Inside a robot's hollow castings, cable bundles about 15 mm thick must be held near a wall while the arm moves. The wall is 7 or 8 mm thick and can be reached with a screwdriver only from outside, where two M4 button screws, 12 mm long and 66 mm apart, come through; a nut inside would be hard to hold, and the tightest place leaves 32 mm of depth below the wall. A bundle may pass between this part and the wall or be tied to its far side, and 4,500 are needed a year, three to a robot, in dry, dusty air.

With such poor access for nuts, the part itself should carry the threads. I fold a hat-shaped strap from 4 mm DC01 sheet and tap M4 in its two feet. The screws reach 4 to 5 mm past the casting wall, so they use the full thickness, nearly six pitches.

The strap is 14 mm wide. Its opening is 36 mm wide and 27 mm high, enough for a 15 mm bundle and its tie. The total height is 31 mm, which leaves 1 mm at the tightest place. Two slots of 4 by 6 mm in the top leave a 4 mm bar between them, round which a cable tie is threaded.

All bends have an inner radius of 4 mm, one thickness. Laser cutting and folding need no dedicated tool, and zinc plating protects the cut edges.

CAD program (FreeCAD, mm):

```python
"""Cable bridge, drawn upside down: its feet lie on z = 0, where the wall's inner face is, and it rises from there to z = 31."""

import FreeCAD as App
import Part
from FreeCAD import Vector


def corners(width, height, *radius):
    return [(i * width / 2, j * height / 2, *radius) for i, j in ((1, 1), (-1, 1), (-1, -1), (1, -1))]


def shifted(points, by):
    return [(x + by[0], y + by[1], *r) for x, y, *r in points]


# A strap with two feet.
inside = 36
height = 27
length = 78
width = 14
thickness = 4
span = 66
hole = 4
slots = [shifted(corners(4, 6, 1), (x, 0)) for x in (-4, 4)]  # for a cable tie


def outline(points):
    """A face through points (x, y), or (x, y, corner radius), with square corners."""
    ends, arcs = [], []
    for i, (x, y, *radius) in enumerate(points):
        corner = Vector(x, y, 0)
        if not radius:
            ends.append((corner, corner))
            arcs.append(None)
            continue
        r = radius[0]
        before, after = points[i - 1], points[(i + 1) % len(points)]
        back = (Vector(before[0], before[1], 0) - corner).normalize()
        on = (Vector(after[0], after[1], 0) - corner).normalize()
        start, end = corner + back * r, corner + on * r
        middle = corner + (back + on) * r - (back + on).normalize() * r
        ends.append((start, end))
        arcs.append(Part.Arc(start, middle, end).toShape())

    edges = []
    for i, arc in enumerate(arcs):
        edges.append(Part.LineSegment(ends[i - 1][1], ends[i][0]).toShape())
        if arc:
            edges.append(arc)
    return Part.Face(Part.Wire(edges))


t, a, b, h = thickness, inside / 2, length / 2, height
right = [(a, h, t), (a, 0, 2 * t), (b, 0), (b, t), (a + t, t, t), (a + t, h + t, 2 * t)]
profile = outline(right + [(-x, *rest) for x, *rest in right[::-1]])
profile.rotate(Vector(0, 0, 0), Vector(1, 0, 0), 90)
profile.translate(Vector(0, -width / 2, 0))
part = profile.extrude(Vector(0, width, 0))

for slot in slots:
    part = part.cut(outline(slot).translated(Vector(0, 0, h)).extrude(Vector(0, 0, t)))
for x in (-span / 2, span / 2):
    part = part.cut(Part.makeCylinder(hole / 2, t, Vector(x, 0, 0)))

result = part
Part.show(result)
```
